In the emptying tower of a robot vacuum, this vessel holds the dust bag above the suction motor; 100,000 a year. Heights are from the floor, plan positions from the tower's middle. The upper housing has a ledge at 309.2 mm round an opening of 210.4 × 144.4 mm with 56 mm corners, centred at (0, -3). The lower housing offers four posts, topped at 146 mm, at (-68, -44), (62, -48), (-62, 46) and (74, 46). The lid's foam hangs down to 314.8 mm. The fan's rubber ring, 77 to 84 mm across, stands up to 150.8 mm at (10, 15), and an 84 × 10 mm foam filter goes above it. Over the filter lies a loose ribbed grid, 89 mm across, which carries the bag there, 7 mm above the vessel's floor. A riser pipe, 32 mm outside and 29 mm in the bore, passes at (-83, 0). The bag is 147 × 126 × 130 mm and must not block the air. A switch that senses the bag sends its two 0.8 mm wires down through the vessel's floor at (-56.3, 0). Suction reaches 16 kPa, and fingers must not reach the fan.

One piece can hold the vacuum and also clamp the tower together. A 3.5 mm flange lies on the upper housing's ledge, and four hollow feet are screwed down to the posts, which draws the upper housing onto the lower one. Feet that ended at 146 mm would meet the posts just as the flange meets the ledge, and moulding errors of 0.2% over the 163 mm between them, 0.33 mm in the vessel and as much again in the housings, could leave the upper housing loose by 0.7 mm. The feet therefore end at 146.8 mm, 0.8 mm above the posts, and the screws pull on the flange first. Up to 1.5 mm can stay open under the feet, so the screws are tightened to a set torque, not until the feet touch. It is injection moulded in ABS, with walls and floor of 2.5 mm. The 56 mm corners leave the longest flat in the walls only 98 mm wide against 16 kPa.

The lip rises to 315.6 mm and squeezes the lid's foam by 0.8 mm. The sump's underside at 150 mm squeezes the fan's ring by as much.

A bag drawn flat onto the floor would shut off its own air. Thirteen ribs, fanned round the sump, hold it 7 mm off the floor and continue up the walls. Nineteen holes of 7 mm in the sump's floor keep fingers out. Together they open 731 mm², more than the riser's 660.

CAD program (build123d, mm):

```python
"""Bag chamber. Hangs by its flange in the upper housing and draws it down onto the lower one."""

import math
from build123d import *

WALL = 2
DRAFT = 0.6
CORNER, ROOT = 1, 0.6  # inside radii: between walls, and at the foot of ribs or where room is short
DOCK_W = 231
DOCK_SEAM = 145
DOCK_LID_Z = 315
DOCK_WALL = 2.5
CHAMBER, CHAMBER_CORNER, CHAMBER_Z, DOCK_LEDGE_Z, CHAMBER_SCREWS = (-105, 105, -75, 69), 56, 166, 309.2, [(-68, -44), (62, -48), (-62, 46), (74, 46)]
TURBINE_AT = (10, 15)
SUMP_D = 84
SUMP_Z = 150
PIPE_AT = (-83, 0)
PIPE_D = 32
BAG_PORT_Z = 272
BAG_RIB_H = 7
BAG_RIBS = range(-120, 121, 20)
FOOT_GAP = 0.8  # the feet stop so far above the posts, so that the screws pull on the flange


def polar(r, angle, at=(0, 0)):
    return at[0] + r * math.cos(math.radians(angle)), at[1] + r * math.sin(math.radians(angle))


def discs(d, points=((0, 0),)):
    with BuildSketch() as outline:
        with Locations(*points):
            Circle(d / 2)
    return outline.sketch


def rect(x0, x1, y0, y1, r=0, grow=0):
    with BuildSketch() as outline:
        with Locations(((x0 + x1) / 2, (y0 + y1) / 2)):
            Rectangle(abs(x1 - x0) + 2 * grow, abs(y1 - y0) + 2 * grow)
        if r:
            fillet(outline.vertices(), r + grow)
    return outline.sketch


def poly(points, r=0):
    """r rounds all corners; a third number after a corner rounds that one."""
    corners = [point[:2] for point in points]
    clockwise = sum(a[0] * b[1] - a[1] * b[0] for a, b in zip(corners, [*corners[1:], corners[0]])) < 0
    with BuildSketch() as outline:
        Polygon(*(corners[::-1] if clockwise else corners), align=None)
        if r:
            fillet(outline.vertices(), r)
        for x, y, own in (point for point in points if len(point) > 2):
            fillet(outline.vertices().sort_by_distance((x, y, 0))[0], own)
    return outline.sketch


def prisms(outline, z0, z1, draft=DRAFT, plane=Plane.XY, r=0):
    """The outline, true to size at z0, drawn in by the draft on its way to z1, where r rounds its edges."""
    solids = []
    for face in [f for part in (outline if isinstance(outline, list) else [outline]) for f in part.faces()]:
        solid = Solid.extrude(face.moved(Pos(0, 0, z0)), (0, 0, z1 - z0))
        if draft:
            sides = [f for f in solid.faces() if abs(f.normal_at().Z) < 0.5]
            solid = solid.draft(sides, Plane((0, 0, z0), z_dir=(0, 0, z1 - z0)), draft)
        if r:
            solid = solid.fillet(r, solid.faces().sort_by(Axis.Z)[-1 if z1 > z0 else 0].edges())
        solids.append(solid.moved(Location(plane)))
    return solids


def pad(outline, z0, z1, draft=DRAFT, plane=Plane.XY, r=0):
    add(prisms(outline, z0, z1, draft, plane, r))


def pocket(outline, z0, z1, draft=DRAFT, plane=Plane.XY, r=0):
    add(prisms(outline, z0, z1, draft, plane, r), mode=Mode.SUBTRACT)


def inside_corners(piece, chosen):
    """Of the chosen edges, those in which two faces meet in a sharp inside corner."""
    met = {}
    for face in piece.faces():
        for edge in face.edges().filter_by(chosen):
            met.setdefault(edge, []).append(face.normal_at(edge @ 0.5))
    return [edge for edge, normals in met.items() if normals[0].cross(normals[-1]).dot(edge % 0.5) < -0.5]


def roots(piece, *levels):
    """The inside corners in which walls stand on a flat at one of these heights."""
    return inside_corners(piece, lambda edge: any(all(abs((edge @ t).Z - z) < 1e-3 for t in (0, 0.5, 1)) for z in levels))


def holes(d, points, z0, z1, plane=Plane.XY):
    pocket(discs(d, points), z0, z1, 0, plane)


def turned(profile, start=0, end=360):
    """A profile of (radius, height) turned about z."""
    return Solid.revolve((Plane.XZ * poly(profile)).face(), end - start, Axis.Z).rotate(Axis.Z, start)


def posts(d, points, z0, z1, draft=DRAFT):
    """Round posts, blended into the floor at z0 that they stand on or hang from."""
    sunk, tip = z0 - math.copysign(0.5, z1 - z0), d / 2 - abs(z1 - z0) * math.tan(math.radians(draft))
    post = turned([(0, sunk), (d / 2 + CORNER, sunk), (d / 2 + CORNER, z0), (d / 2, z0, CORNER), (tip, z1), (0, z1)])
    add([post.moved(Pos(*at, 0)) for at in points])


def rib(a, b, width=WALL):
    return poly([polar(width / 2, math.degrees(math.atan2(b[1] - a[1], b[0] - a[0])) + side, end) for end, side in ((a, -90), (b, -90), (b, 90), (a, 90))])


def chamber_outline(grow=0):
    return rect(*CHAMBER, CHAMBER_CORNER, grow)


HOLDER_X = 23
COLLAR = (50, 1.6)
COLLAR_GAP = 2.9
COLLAR_X = HOLDER_X + COLLAR_GAP
BAG_SWITCH_X = COLLAR_X + COLLAR[1] / 2
BAG_LEAD = (PIPE_AT[0] + BAG_SWITCH_X, PIPE_AT[1])

flange, floor, foot = DOCK_LEDGE_Z + WALL, CHAMBER_Z + DOCK_WALL, DOCK_SEAM + 1 + FOOT_GAP
lean = WALL * math.tan(math.radians(DRAFT))
with BuildPart() as chamber:
    pad(chamber_outline(), DOCK_LEDGE_Z, CHAMBER_Z)
    pad(chamber_outline(3.5), DOCK_LEDGE_Z, flange, 0)
    pad(chamber_outline(), flange, DOCK_LID_Z + 0.6)  # the lip that the lid's gasket meets
    fillet(roots(chamber, flange), CORNER)
    posts(SUMP_D + 2 * WALL, [TURBINE_AT], CHAMBER_Z, SUMP_Z)
    posts(12.6, CHAMBER_SCREWS, CHAMBER_Z, foot)
    posts(PIPE_D + 2 * WALL, [PIPE_AT], CHAMBER_Z, CHAMBER_Z - 8)
    pocket(chamber_outline(lean - DOCK_WALL), DOCK_LID_Z + 0.6, floor, r=DOCK_WALL / 2)
    spokes = prisms([rib(polar(SUMP_D / 2 + 4, a, TURBINE_AT), polar(DOCK_W / 2 + 20, a, TURBINE_AT), 2.7) for a in BAG_RIBS], floor, BAG_PORT_Z - 10, 0.5)
    walls, room = prisms(chamber_outline(-1), DOCK_LEDGE_Z, CHAMBER_Z)[0], prisms(chamber_outline(-7), DOCK_LEDGE_Z, floor + BAG_RIB_H)[0]
    add([(spoke & walls) - room for spoke in spokes])  # ribs hold the bag off floor and walls, so that air reaches the sump from all its sides
    fillet(roots(chamber, floor), ROOT)
    holes(2.4, [BAG_LEAD], CHAMBER_Z, floor)
    pocket(discs(SUMP_D, [TURBINE_AT]), floor, SUMP_Z + WALL, r=CORNER)
    pocket(discs(8.6, CHAMBER_SCREWS), floor, foot + WALL)
    holes(3.8, CHAMBER_SCREWS, foot, foot + WALL)
    pocket(discs(PIPE_D + 0.3, [PIPE_AT]), floor, CHAMBER_Z - 8)
    holes(7, [TURBINE_AT] + [polar(9.5 * ring, 60 * k / ring, TURBINE_AT) for ring in (1, 2) for k in range(6 * ring)], SUMP_Z, SUMP_Z + WALL)  # finger guard over the fan's eye

result = chamber.part
```
